The shaft takes a handwheel's turning to a 90-tooth, module 0.8, 20 degree wheel, one tooth a turn, right-handed. Distances run outward from the wheel's axis, along the shaft.

- Wheel: 72 mm pitch diameter, axis 42 mm from the shaft's.
- Bearing sleeve: 15 mm bore from 29 to 104 mm. A 15 x 21 x 1 mm thrust washer lies against each end.
- The shaft goes in with its sleeve through a 30 mm bore whose axis is 3 mm off the shaft's.
- Outside: two M14 x 1.5 nuts, each 7 mm thick, hold the second washer with 0.04 mm play.
- Handwheel: 12 mm bore from 119 to 149.5 mm, 4 mm key, held by a washer and an M10 x 1.5 domed nut.
- Thrust 833 N either way, separating force 303 N. The cutter must not drive the shaft.
- Oil arrives inside the sleeve.
- Quantity: 1,500 a year.

Centres of 42 mm and a 72 mm wheel leave a 12 mm worm. Its lead angle is then 3.8 degrees, below the friction angle, so it locks itself. The worm is 20 mm long and in one piece with the shaft.

I take 42CrMo4, turned on a centre. Worm and journals are nitrided, since that hardens the flanks without pulling them out of true; then the journals are ground to 14.96 mm. A 14 mm waist between them holds oil.

A 21 mm collar bears on the inner washer and still passes the offset bore, which leaves 24 mm. The worm overhangs the sleeve, so I check the 9.8 mm neck 15 mm from its middle: (303 × 15 + 833 × 6) / 92 is about 104 MPa, which is low.

Diameters step down outward, from 15 through M14 and 12 to M10, so everything slides on from one end. Undercuts let the nuts seat.

CAD program (CadQuery, mm):

```python
"""Worm shaft."""

from math import pi, radians, tan
import cadquery as cq

BOSS_END = 87
MODULE = 0.8
PRESSURE = 20
WORM_PD = 12
LEAD = pi * MODULE
WORM_OD = WORM_PD + 2 * MODULE
WORM_ROOT = WORM_PD - 2.5 * MODULE
PLAY = 0.04
TABLE_D = 125
SLEEVE_L = 58
FLANGE_T = 8.5
NOSE_L = 8.5
WORM_L, NECK_D, COLLAR_D, COLLAR_T, SHAFT_D, SHIM_T = 20, 9.8, 21, 5, 15, 1
WAIST = (50, 80)  # oil room between the journals
JAM_THREAD = 14
JAM_T = 7
WHEEL_SEAT_D = 12
END_THREAD = 10
SHAFT_END = 161.5
KEY_B = 4
KEY_L = 20
KEY_T1 = 2.5
KEY_X = 135
COLLAR_X = BOSS_END - SLEEVE_L - SHIM_T
NOSE_X = BOSS_END + FLANGE_T + NOSE_L
JAM_X = NOSE_X + SHIM_T + PLAY
DISC_X = 140.5
HANDWHEEL_T = 15
DISH_DEPTH = 6
HANDWHEEL_X = JAM_X + 2 * JAM_T  # the hub is clamped against the face of the outer shaft nut, and its skirt reaches over both
DISH_X = DISC_X + HANDWHEEL_T - DISH_DEPTH
RELIEFS = {6: (4.6, 2), 10: (8, 2.5), 14: (12, 2.5)}  # thread: diameter and width of its undercut


def turned(outline):
    """A body of revolution about Z, from its half section as (diameter, z)."""
    return (
        cq.Workplane("XZ")
        .polyline([(d / 2, z) for d, z in outline])
        .close()
        .revolve(360, (0, 0, 0), (0, 1, 0))
    )


def groove(floor, start, end):
    return turned([(floor, start), (TABLE_D, start), (TABLE_D, end), (floor, end)])


def undercut(thread, shoulder, side):
    """The groove between a thread and its shoulder, as (floor, start, end)."""
    floor, width = RELIEFS[thread]
    return floor, shoulder, shoulder + side * width


def shaft_outside(stock=0):
    """From the worm's end to the collar, and from there to the handwheel's nut."""
    half, journal, seat = WORM_L / 2, SHAFT_D - PLAY + stock, WHEEL_SEAT_D - PLAY / 2
    inner = [(NECK_D, -half), (WORM_OD, 2 - half), (WORM_OD, half - 1), (NECK_D, half + 1.5), (NECK_D, half + 2 * LEAD), (SHAFT_D, COLLAR_X - COLLAR_T), (COLLAR_D, COLLAR_X - COLLAR_T)]
    outer = [(COLLAR_D, COLLAR_X), (journal, COLLAR_X), (journal, WAIST[0]), (SHAFT_D - 1, WAIST[0] + 1), (SHAFT_D - 1, WAIST[1] - 1), (journal, WAIST[1]), (journal, JAM_X - 0.5), (JAM_THREAD, JAM_X - 0.5),
             (JAM_THREAD, HANDWHEEL_X - 1.5), (seat, HANDWHEEL_X - 0.5), (seat, DISH_X - 1), (END_THREAD, DISH_X - 1), (END_THREAD, SHAFT_END - 1), (END_THREAD - 2, SHAFT_END)]
    return inner, outer


SHAFT_GROOVES = [(SHAFT_D - 0.6, COLLAR_X, COLLAR_X + 2), undercut(JAM_THREAD, JAM_X - 0.5, 1), undercut(END_THREAD, DISH_X - 1, 1)]

slope = tan(radians(PRESSURE))
gap = [(r, side * (LEAD / 4 + (r - WORM_PD / 2) * slope)) for r, side in ((WORM_ROOT / 2, -1), (WORM_OD / 2 + 0.3, -1), (WORM_OD / 2 + 0.3, 1), (WORM_ROOT / 2, 1))]

# one turn of the groove, right-handed
helix = cq.Wire.makeHelix(LEAD, LEAD, WORM_PD / 2)
turn = cq.Workplane("XZ").polyline(gap).close().sweep(helix, isFrenet=True)

inner, outer = shaft_outside()
shaft = turned([(0, -WORM_L / 2), *inner, *outer, (0, SHAFT_END)])
for sizes in SHAFT_GROOVES:
    shaft = shaft.cut(groove(*sizes))
for k in range(-5, 5):
    shaft = shaft.cut(turn.translate((0, 0, k * LEAD)))

keyway = (
    cq.Workplane("YZ", origin=(WHEEL_SEAT_D / 2, 0, KEY_X))
    .slot2D(KEY_L, KEY_B, 90)
    .extrude(-KEY_T1)
)
result = shaft.cut(keyway)
```
